A robot's floor track needs a member along each flank. It closes the side above a low sill, stiffens the rail beam beside it, and gives a level place for a switch cam.

From the track's centre line and the floor: the rail beam's outer face is at 210 mm, its top at 155 mm. The sill's top is at 85 mm. End flanges reach out to 360 mm, and their inner faces are 4,836 mm apart. The cam, 60 mm long and 20 mm wide, stands at 235 mm out, on a face 215 mm high. Stop dogs pass overhead, with their undersides at 221 mm.

The robot's weight goes into the beam, not into this piece, but a fitter may step on it anywhere: 1 kN. Indoors, dusty. Quantity: 48 a year.

This is a long, lightly loaded box, so I take rectangular hollow section in S235, sawn to 4,836 mm to fit between the flanges.

The top is fixed at 215 mm by the cam, and leaves 6 mm under the passing dogs. A 120 mm high section then ends at 95 mm, 10 mm above the sill. It overlaps the beam's side by 60 mm, which is enough height for a weld between them. At 100 mm wide it reaches 310 mm, well inside the flanges, and the cam stands fully on its flat top.

A 3 mm wall is enough. Even if only the ends held it, a 1 kN step at mid-length gives 1.2 kN m, and with a section modulus of about 46 cm³ that is 26 MPa. It would bend about 4 mm; joined to the beam it bends far less.

The model, in build123d:

```python
"""Side tube."""

from functools import cache
from build123d import *

RIGHT = (1, 0, 0)
BACK = (0, 1, 0)
UP = (0, 0, 1)
SECTION = 4876  # length of a track section, over its end flanges
SECTION_FLANGE_T = 20
TUBE_LENGTH = SECTION - 2 * SECTION_FLANGE_T
SIDE_WIDTH = 100
SIDE_HEIGHT = 120
SIDE_WALL = 3


def across(axis, at):
    """The sketch plane square to an axis. Its coordinates are (y, z) for X, (x, z) for Y and (x, y) for Z."""
    return {"X": Plane.YZ.offset(at), "Y": Plane.XZ.offset(-at), "Z": Plane.XY.offset(at)}[axis]


ALONG = {"X": RIGHT, "Y": BACK, "Z": UP}


def plate(axis, lo, hi, corners, radius=0, mode=Mode.ADD):
    with BuildSketch(across(axis, lo)) as outline:
        Polygon(*corners, align=None)
        if radius:
            fillet(outline.vertices(), radius)
    extrude(outline.sketch, hi - lo, dir=ALONG[axis], mode=mode)


def panel(axis, lo, hi, size, at=(0, 0), radius=0, mode=Mode.ADD):
    plate(axis, lo, hi, [(at[0] + i * size[0] / 2, at[1] + j * size[1] / 2) for i, j in ((-1, -1), (1, -1), (1, 1), (-1, 1))], radius, mode)


def window(axis, lo, hi, size, at=(0, 0), radius=8):
    panel(axis, lo, hi, size, at, radius, Mode.SUBTRACT)


def hollow_section(axis, length, size, wall):
    """Rectangular tube to EN 10219, about its middle."""
    panel(axis, -length / 2, length / 2, size, radius=2 * wall)
    window(axis, -length / 2, length / 2, (size[0] - 2 * wall, size[1] - 2 * wall), radius=wall)


@cache
def make_side_tube():
    with BuildPart() as tube:
        hollow_section("Y", TUBE_LENGTH, (SIDE_WIDTH, SIDE_HEIGHT), SIDE_WALL)
    return tube.part


result = make_side_tube()
```
